Design the upper plate of a quadcopter frame, which ties together the heads of six round posts, 5 mm across and tapped M3. From the craft's centre, with x forward, the posts stand at (±38, ±9.5) and (-82, ±9.5) mm. A computer tray is screwed down through the plate into the front four, and an aerial holder into the rear two, whose foot needs support back to about x = -98. When the craft hangs from a branch, up to 11 N passes through the tray's screws. The propeller discs come within 18.3 mm of the centre line near x = -77, just below the plate's level, so stay inside 18 mm. Every gram counts. Three are needed each year, for use in dry air.

The tray's screws run through the plate into the posts, so the hanging load goes straight down the screws and the plate is only clamped. Its work is to hold the six post heads in place, and a flat 2 mm sheet of 7075 does that. It is drilled, routed and anodised.

The propellers settle the width. At 34 mm the edges lie 17 mm from the centre line, 1.3 mm clear of the discs in plan. The plate runs from x = -100, under the aerial holder's foot, to x = 45, which leaves 7 mm beyond the front posts' centres.

Eight cross slots of 20 x 6 mm take out about 5 g of 28 g. They leave 7 mm rails along both edges and webs of at least 4 mm between slots, and they keep clear of the post holes. Those holes are 3.2 mm, a close M3 clearance.

The part in CadQuery (millimetres):

```python
"""Top plate."""

import cadquery as cq

QUARTERS = [(-1, -1), (1, -1), (1, 1), (-1, 1)]
SIDES = (-1, 1)
M3_CLEAR = 3.2
PLATE_T = 2
SPINE_W = 34
TOP_ENDS = (-100, 45)
PLATE_CORNER = 4
VENT_L, VENT_W = 20, 6  # lightening slots
TOP_VENTS = [-71, -61, -51, -24, -12, 0, 12, 24]
FRAME_POST_X, TAIL_POST_X, FRAME_POST_Y = 38, -82, 9.5
DECK_SCREWS = [(a * FRAME_POST_X, b * FRAME_POST_Y) for a, b in QUARTERS]
FRAME_POSTS = DECK_SCREWS + [(TAIL_POST_X, b * FRAME_POST_Y) for b in SIDES]

plate = (
    cq.Workplane("XY")
    .moveTo(sum(TOP_ENDS) / 2, 0)
    .rect(TOP_ENDS[1] - TOP_ENDS[0], SPINE_W)
    .extrude(PLATE_T)
    .edges("|Z")
    .fillet(PLATE_CORNER)
    .faces(">Z")
    .workplane(origin=(0, 0, 0))
    .pushPoints([(x, 0) for x in TOP_VENTS])
    .slot2D(VENT_L, VENT_W, 90)
    .cutThruAll()
    .pushPoints(FRAME_POSTS)
    .hole(M3_CLEAR)
)

result = plate
```
